A track link's steel carrier rolls under a flat steel strip, and this part, one on each wall, keeps it in line and stops it from dropping off when the cart is lifted. Heights are from the ground face, widths from the link's middle. The wall's inner face is at 21.5 mm; the wall is 2.5 mm thick and has three 7.2 mm holes 44 mm up, 20 mm apart. Two 8 mm axles cross it 31 mm up, 40 mm apart, and the fixed side washers of their rollers end at 18.5 mm. The strip's edge is at 17.75 mm, from 43 to 47 mm up, with a 25 mm wide tube above it. Off-centre loads pull the part down on the strip with up to 0.6 kN. It wears in grit, so fitters must change it by hand. Make 8,000 a year.

It rubs on steel without grease and is needed by the thousand, so it is moulded in acetal. A 3 mm plate fills the space between wall and rollers and leaves 0.75 mm to the strip's edge.

A lip, 4.5 mm thick, reaches 4.5 mm inward: 3.75 mm over the strip, and still 1.5 mm clear of the tube. Its underside is 1.5 mm above the strip, so a lifted track sinks only that far. The underside is flat for 22 mm and slopes up towards both ends, and the lip's tips are chamfered, to lead it onto the strip.

Three 7 mm studs plug into the wall and take the downward pull along with the axles, which pass through 8.2 mm holes. The rollers' washers hold the plate flat, so it needs no screws. Its studs must move 3.5 mm inward to leave the wall, and the strip's edge gives only 0.75 mm: with the link off the strip and the axles drawn, it comes out by hand. Each stud has a 3 mm hollow, to keep the wall even.

CAD program (build123d, mm):

```python
"""Side guide. Rubs on the edge of the running strip and hooks over it. Three studs in the carrier's wall and both axles bear it,
and the rollers' side washers hold it flat against that wall: with the link off the strip and the axles drawn, it comes out by hand.
The origin is the middle stud's centre on the wall's inner face, 44 above the ground face and 21.5 from the link's middle;
x runs along the track, y up, and z outward through the wall."""

from math import radians, tan
from build123d import *

THIN_SHEET = 2.5
GUIDE_SHEET = 4
DRAFT = 1
ROLLER_SPAN, ROLLER_Z = 40, 31
ROLLER_D = 24
AXLE_HOLE = 8.2
STUD_PITCH = 20
STUD_Z = 44
STUD_D = 7
STUD_PROUD = 1
STUD_CORE_D, STUD_CORE_DEPTH = 3, 4
GUIDE_THICK, GUIDE_LENGTH, GUIDE_CROWN, GUIDE_LEAD_IN = 3, 60, 38, 1.2
GUIDE_BOTTOM, GUIDE_SHOULDER, GUIDE_TOP = 21, 42, 54.5
LIP_REACH, LIP_THICK, LIP_PLAY = 4.5, 4.5, 1.5                      # each guide's lip hooks over the running strip: a lifted track sinks only by this play
LIP_LENGTH, LIP_FLAT, LIP_RAMP, LIP_LEAD_IN = 36, 22, 2.5, 1.5
RAIL_Z = ROLLER_Z + ROLLER_D / 2
TUBE_Z = RAIL_Z + GUIDE_SHEET
FROM_BASE = (Align.CENTER, Align.CENTER, Align.MIN)


def mirrored(half):
    """An outline that is the same left and right, from its right half."""
    return [*half, *((-u, v) for u, v in reversed(half))]


with BuildPart() as guide:
    with BuildSketch() as outline:
        half = [(GUIDE_LENGTH / 2, GUIDE_BOTTOM), (GUIDE_LENGTH / 2, GUIDE_SHOULDER), (GUIDE_CROWN / 2, GUIDE_TOP)]
        Polygon(*mirrored([(y, z - STUD_Z) for y, z in half]), align=None)
        fillet(outline.vertices(), 3)
    extrude(amount=-GUIDE_THICK)
    chamfer(guide.faces().sort_by(Axis.Z)[0].edges(), GUIDE_LEAD_IN)
    with BuildSketch(Plane.XY.offset(-GUIDE_THICK)):
        with Locations((0, TUBE_Z + LIP_PLAY - STUD_Z)):
            Polygon(*mirrored([(LIP_FLAT / 2, 0), (LIP_LENGTH / 2, LIP_RAMP), (LIP_LENGTH / 2, LIP_THICK)]), align=None)
    extrude(amount=-LIP_REACH, taper=DRAFT)
    with BuildSketch(Plane.XZ):
        end, tip = LIP_LENGTH / 2, -GUIDE_THICK - LIP_REACH
        Polygon((end - 2 * LIP_LEAD_IN, tip), (end, tip), (end, tip + LIP_LEAD_IN), align=None)
        mirror(about=Plane.YZ)
    extrude(amount=GUIDE_LENGTH, both=True, mode=Mode.SUBTRACT)
    with GridLocations(STUD_PITCH, 0, 3, 1):
        Cylinder(STUD_D / 2, THIN_SHEET + STUD_PROUD, align=FROM_BASE)
    chamfer(guide.edges().group_by(Axis.Z)[-1], STUD_PROUD)
    with Locations((0, 0, -GUIDE_THICK)), GridLocations(STUD_PITCH, 0, 3, 1):
        Cone(STUD_CORE_D / 2, STUD_CORE_D / 2 - STUD_CORE_DEPTH * tan(radians(2 * DRAFT)), STUD_CORE_DEPTH, align=FROM_BASE, mode=Mode.SUBTRACT)
    with Locations((0, ROLLER_Z - STUD_Z)), GridLocations(ROLLER_SPAN, 0, 2, 1):
        Hole(AXLE_HOLE / 2)

result = guide.part
```
